The upper electronics of a drone need a light cover against rain. The datum is the deck's top face, at its middle.

- The deck is 286 mm wide and 394 mm long.
- Equipment below the cover reaches 71 mm up near the middle.
- Radars stand at both ends, with faces 211 mm out, 70 × 66 mm, centred 40 mm up. They must look out through separate panels, 79 × 75 mm.
- The two rear arms leave at 45° from points 100 mm out and 135 mm back. Their axes are 27 mm up and they are 43 mm deep.
- An antenna dome with a 98 mm foot sits on top, with three 2.9 mm tapping screws at a 31 mm radius and a lead in the middle.
- Two ABS blocks, 60 mm long and 24 mm high, are glued inside the cover's side walls and stand on the deck. Four M3 screws from below the deck hold them, 137 mm out and 22 mm before and behind the middle.

Folded arms pass close by, so stay within 148 mm of the centreline. One a drone, 100 a year.

A large, thin shell at a hundred a year suits vacuum forming: one male tool and 3 mm ABS sheet. An injection mould of this size would not pay.

The sheet thins as it is drawn. With a 50 mm margin all round, 2150 cm² of it must cover about 3130 cm², so 3 mm becomes 2 mm on average, as drawn. The crown stays thicker and the walls get thinner.

Forming asks for draft and soft edges. The walls lean 3°, and an 8 mm radius runs round the top. The crown is arched, mostly across the width, which stiffens the sheet and sheds water.

The shell is 295 mm wide, 444 mm long and 97 mm high. Its rim hangs 6 mm below the deck's top face, so water drips off outside the deck's edge, except at the two rear notches.

The openings are routed afterwards. Two notches at the rear corners reach 58 mm up from the rim and let the shell lift straight off over the arms. Each end has a 79 × 75 mm window. The top has three screw holes and a 14 mm hole for the antenna's lead.

Each notch's inner edge lies 96 mm off the centreline and clears the arm's root by 2.7 mm. At 98 mm it would clear it by only 0.3 mm, less than forming and routing can hold.

At the notches the deck's corners reach 16 mm beyond the shell, so water drips onto them and could run in through 22 mm gaps at both ends of the post that carries each arm. Four strips of closed-cell foam, 25 mm wide, 54 mm high and 10 mm thick, close these gaps. They are glued inside the shell, against the posts' ends and down to the deck, and lift off with it. The model is the shell alone and lacks these strips.

The part in CadQuery (millimetres):

```python
"""Canopy. Z = 0 is its rim, 6.28 below the deck's top face; Y points forward."""

import math
import cadquery as cq

CLEAR = {3: 3.4, 4: 4.5, 5: 5.5, 6: 6.6}
CANOPY_H = 97
CANOPY_WALL = 2
CANOPY_DRAFT = 3
CANOPY_EDGE = 8
CANOPY_X, CANOPY_Y = 147.5, 222  # the rim keeps its draft and doesn't roll in
CANOPY_PLAN = [(CANOPY_X, 128, 40), (68, 201, 20), (53, CANOPY_Y, 18)]
CROWN_ACROSS, CROWN_ALONG = 520, 5000
NOTCH_X, NOTCH_Y, NOTCH_H, NOTCH_R = 96, -112, 58, 7.5  # clears the arm's root by 2.7; foam strips close the gaps beside its post
PANEL_W = 79
PANEL_H = 75
PANEL_Z = 47
PANEL_R = 4.5
DOME_SCREW_R = 31
DOME_WAY = 14


def mirrored(half):
    """A closed outline from its right half, which runs toward +Y."""
    return [*half, *[(-p[0], *p[1:]) for p in reversed(half)]]


def outline(corners):
    """A closed wire through corners (x, y, radius)."""
    wire = cq.Wire.makePolygon([cq.Vector(x, y, 0) for x, y, _ in corners], close=True)
    for x, y, r in corners:
        corner = min(wire.Vertices(), key=lambda v: math.dist(v.toTuple(), (x, y, 0)))
        wire = wire.fillet2D(r, [corner])
    return wire


def canopy_body(inset=0.0, below=0.0):
    """The canopy's solid form, inset from its outer face and carried on below its rim."""
    lean = math.tan(math.radians(CANOPY_DRAFT))
    half = [(x, -y, r) for x, y, r in reversed(CANOPY_PLAN)] + CANOPY_PLAN
    rim = outline(mirrored(half))
    if inset or below:
        rim = rim.offset2D(below * lean - inset)[0]
    crown = (
        cq.Workplane(obj=cq.Solid.makeTorus(CROWN_ALONG - CROWN_ACROSS, CROWN_ACROSS - inset))
        .rotate((0, 0, 0), (0, 1, 0), 90)
        .translate((0, 0, CANOPY_H - CROWN_ALONG))
    )
    return (
        cq.Workplane("XY")
        .newObject([rim])
        .toPending()
        .extrude(CANOPY_H + below + 5, taper=CANOPY_DRAFT)
        .translate((0, 0, -below))
        .intersect(crown)
        .faces("%TORUS")
        .edges()
        .fillet(CANOPY_EDGE - inset)
    )


notch = (
    cq.Workplane("XZ", origin=(0, NOTCH_Y, 0))
    .polyline([(NOTCH_X, -10), (CANOPY_X + 10, -10), (CANOPY_X + 10, NOTCH_H), (NOTCH_X, NOTCH_H)])
    .close()
    .extrude(CANOPY_Y)
    .edges("|Y").edges("<X").edges(">Z")
    .fillet(NOTCH_R)
)
panel = (
    cq.Workplane("XZ", origin=(0, -CANOPY_Y, PANEL_Z))
    .rect(PANEL_W, PANEL_H)
    .extrude(-9)
    .edges("|Y")
    .fillet(PANEL_R)
)
top = cq.Plane(origin=(0, 0, CANOPY_H))
dome_screws = (
    cq.Workplane(top)
    .polarArray(DOME_SCREW_R, 90, 360, 3)
    .circle(CLEAR[3] / 2)
    .extrude(8, both=True)
)
dome_way = cq.Workplane(top).circle(DOME_WAY / 2).extrude(8, both=True)

canopy = (
    canopy_body()
    .cut(canopy_body(CANOPY_WALL, 1))
    .cut(notch)
    .cut(notch.mirror("YZ"))
    .cut(panel)
    .cut(panel.mirror("XZ"))
    .cut(dome_screws)
    .cut(dome_way)
)

result = canopy
```
